This is the long side wall of a welding table's hollow top, 2,438.4 mm long, and it takes 16 mm tooling: bores of 16.0 to 16.2 mm at 50.8 mm pitch, 25.4, 76.2 and 127 mm above the box's underside, the first 25.4 mm from each end. Measured from mid-length and that underside, a 10 mm top plate rests on it at 142.4 mm and has edge notches 38.5 mm long every 304.8 mm; seven 10 mm ribs meet it at the same stations, and an end wall at each end, all with tabs 19 mm high and 9 mm long at heights of 22.2 and 120.2 mm. Leg plates 10 mm thick lie flush with the underside, with edges 254 mm long centred at ±1,066.8 mm and one of 558.8 mm at the middle, and each can push up with 9.7 kN, shared with the ribs. We need 400 a year, bare enough to carry welding current.

Everything here lies in one plane, so the wall is a single laser-cut piece of 10 mm S355, with all 144 bores, slots and notches cut in one setting. That keeps the holes true to the tabs.

Seven tabs, 38 mm long and 9 mm high, locate the top plate and stay 1 mm below its face. The rib slots are 10.35 mm wide and 25 mm high: the 19 mm tab leaves 3 mm at each end for the rounded corners. End notches of 19.5 mm take the end walls' fingers.

The leg plates bear on the roofs of notches 10 mm deep, which leave 7.3 mm of steel under the lowest bores. At the middle, the lower rib slot would break into the notch and leave thin points, so it runs out at full width.

CAD program (CadQuery, mm):

```python
"""Long apron."""

import cadquery as cq

IN = 25.4
LENGTH = 96 * IN
BOX_DEPTH = 6 * IN
PLATE = 10  # top, aprons, ribs and mounting plates: levelled coil plate within 0.3, the stock nearest 3/8 in
HOLE_D, GRID = 16.1, 2 * IN  # system 16 bores at the middle of their band (16 +0.2), on the inch grid
BAY = 12 * IN  # rib pitch
PLAY, STOCK_PLAY = 0.5, 0.35  # of a tab in its slot: between cut edges, and across the plate
LEAD_IN = 1.5  # chamfers on the tabs' tips
TOP_TAB = 38  # tabs of aprons and ribs in the top
TAB_SINK = 1  # tabs end under the working faces
END_TAB, END_TAB_SPAN = 19, 98  # tabs of the ribs in the aprons, and corner fingers
SLOT_R = 3  # rounded ends of the apron slots
MOUNT_TAB = 10 * IN
COLUMNS, APRON_ROWS = (round(size / GRID) for size in (LENGTH, BOX_DEPTH))
BAYS_X = round(LENGTH / BAY)
WEB = BOX_DEPTH - PLATE  # height of aprons and ribs
SLOT = PLATE + STOCK_PLAY
TAB_H = PLATE - TAB_SINK

# tabs with lead-ins at their corners; their roots are sunk in the plate
tabs = (
    cq.Workplane("XY", origin=(0, WEB / 2, 0))
    .rarray(BAY, 1, BAYS_X - 1, 1)
    .rect(TOP_TAB, 2 * TAB_H)
    .extrude(PLATE)
    .edges("|Z")
    .chamfer(LEAD_IN)
)

rib_slots = (
    cq.Workplane("XY")
    .rarray(BAY, END_TAB_SPAN, BAYS_X - 1, 2)
    .rect(SLOT, END_TAB + 2 * SLOT_R)
    .extrude(PLATE)
    .edges("|Z")
    .fillet(SLOT_R)
)

mount_x = (BAYS_X - 1) * BAY / 2

# an apron of full length, about the middle of its web: tabs, rib slots, notches for the corner plates, holes
apron = (
    cq.Workplane("XY")
    .rect(LENGTH, WEB)
    .extrude(PLATE)
    .union(tabs)
    .cut(rib_slots)
    .pushPoints([(-mount_x, -WEB / 2), (mount_x, -WEB / 2)])
    .rect(MOUNT_TAB + 2 * PLAY, 2 * PLATE)
    .cutBlind(PLATE)
    # notches for the end aprons' fingers
    .rarray(LENGTH, END_TAB_SPAN, 2, 2)
    .rect(2 * PLATE, END_TAB + PLAY)
    .cutBlind(PLATE)
    # notch for the middle mounting plate
    .pushPoints([(0, -WEB / 2)])
    .rect(BAY + MOUNT_TAB + 2 * PLAY, 2 * PLATE)
    .cutBlind(PLATE)
    # the rib slot over it runs out at full width, as the laser would burn a land away
    .pushPoints([(0, -WEB / 2)])
    .rect(SLOT, WEB - END_TAB_SPAN)
    .cutBlind(PLATE)
    .center(0, PLATE / 2)
    .rarray(GRID, GRID, COLUMNS, APRON_ROWS)
    .circle(HOLE_D / 2)
    .cutBlind(PLATE)
)

result = apron
```
